- Level member of a sliding glazed cabinet door; the same piece serves above and below the glass.
- Datum: x = 0 at mid-length; y = 0 at the edge of the glazed opening, plus away from it; z = 0 at the door's back, front at z 19.
- Stiles: run past both ends, with their front edges at x ±178. Behind z 11 they are cut back to x ±187.
- Pane: 370 x 314 x 3 in an opening of 356 x 300, put in from behind and held by wooden beads 8 thick.
- Bead nails: 1.2 x 20, two to a bead, at x ±90 and z 4. They are driven from y 0 through the bead, which is 9 wide.
- Two upright bars, 12 wide, at x ±114, z 11 to 19. Their rear half, z 11 to 15, runs 5 past the opening's edge.
- Track: 7.5 wide, centred at z 3. Below, the rail face is at y 57 and the sliding surface at y 62; above, they are at y 58 and 64. At one place the upper track goes to y 68, so that the door can rise 6 there and be lifted out.
- Door weight about 20 N.
- 240 a year.

The pane decides the section. A rebate 9 wide and 11 deep takes 3 of glass and 8 of bead, and leaves 8 of oak in front. The glass overlaps the opening by 7, with 2 free round it.

The stiles' rebates run through, so the rail's shoulders are stepped: 356 apart in front and 374 behind, where they fill the rebates. Tenons 6 thick and 26 wide reach 10 further into the stiles.

The rail is 52 wide, and a tongue 6 thick and 10 long carries on from its back edge. Below, it stands 5 deep in the track. Turned over for the top, it has 2 mm left above it, so one piece does both jobs.

Two notches for the bars are cut 4 deep into the rebate's floor. They run 3 beyond the bars' ends, so the cutter's round corners stay clear. Two 1 mm pilots take the beads' nails. It is oak, routed and notched with standard cutters.

The model, in FreeCAD:

```python
"""Glazed rail."""

import FreeCAD as App
import Part
from FreeCAD import Vector

BOARD = 19
FIT = 0.2  # glue play
TENON_T = 6
DOOR_H = 404
RUNNER_T = 6
RUNNER_H = 10
LIGHT_W, LIGHT_H = 356, 300  # the glazed opening
GLAZED_RAIL_W = (DOOR_H - LIGHT_H) / 2
REBATE_W, REBATE_D, GLASS_T = 9, 11, 3
GLAZED_TENON_L = 10
GLAZED_TENON_W = 26
MULLION_W = 12
MULLION_X = 114
MULLION_T, MULLION_LAP, NOTCH_R = BOARD - REBATE_D, 5, 3
BRAD_L = 20
BRAD_PITCH = 180
BRAD_PILOT = 1


def block(width, y, z):
    return Part.makeBox(
        width, y[1] - y[0], z[1] - z[0], Vector(-width / 2, y[0], z[0])
    )


brads = [
    Part.makeCylinder(
        BRAD_PILOT / 2,
        BRAD_L,
        Vector(x, 0, (REBATE_D - GLASS_T) / 2),
        Vector(0, 1, 0),
    )
    for x in (-BRAD_PITCH / 2, BRAD_PITCH / 2)
]

notch_y = MULLION_LAP + NOTCH_R
notch = block(
    MULLION_W + FIT, (-notch_y, notch_y), (REBATE_D, REBATE_D + MULLION_T / 2)
)
upright = [e for e in notch.Edges if abs(e.tangentAt(e.FirstParameter).z) > 0.9]
notch = notch.makeFillet(NOTCH_R, upright)
mullion_notches = [
    notch.translated(Vector(x, 0, 0)) for x in (-MULLION_X, MULLION_X)
]

shoulders = LIGHT_W + 2 * REBATE_W
tenon_y = (GLAZED_RAIL_W - GLAZED_TENON_W) / 2

rail = block(LIGHT_W, (0, GLAZED_RAIL_W), (REBATE_D, BOARD)).multiFuse(
    [
        block(shoulders, (REBATE_W, GLAZED_RAIL_W), (0, REBATE_D)),
        block(shoulders, (GLAZED_RAIL_W, GLAZED_RAIL_W + RUNNER_H), (0, RUNNER_T)),
        block(
            shoulders + 2 * GLAZED_TENON_L,
            (tenon_y, tenon_y + GLAZED_TENON_W),
            (REBATE_D - TENON_T, REBATE_D),
        ),
    ]
)
rail = rail.removeSplitter().cut(mullion_notches + brads).removeSplitter()

result = rail
Part.show(result)
```
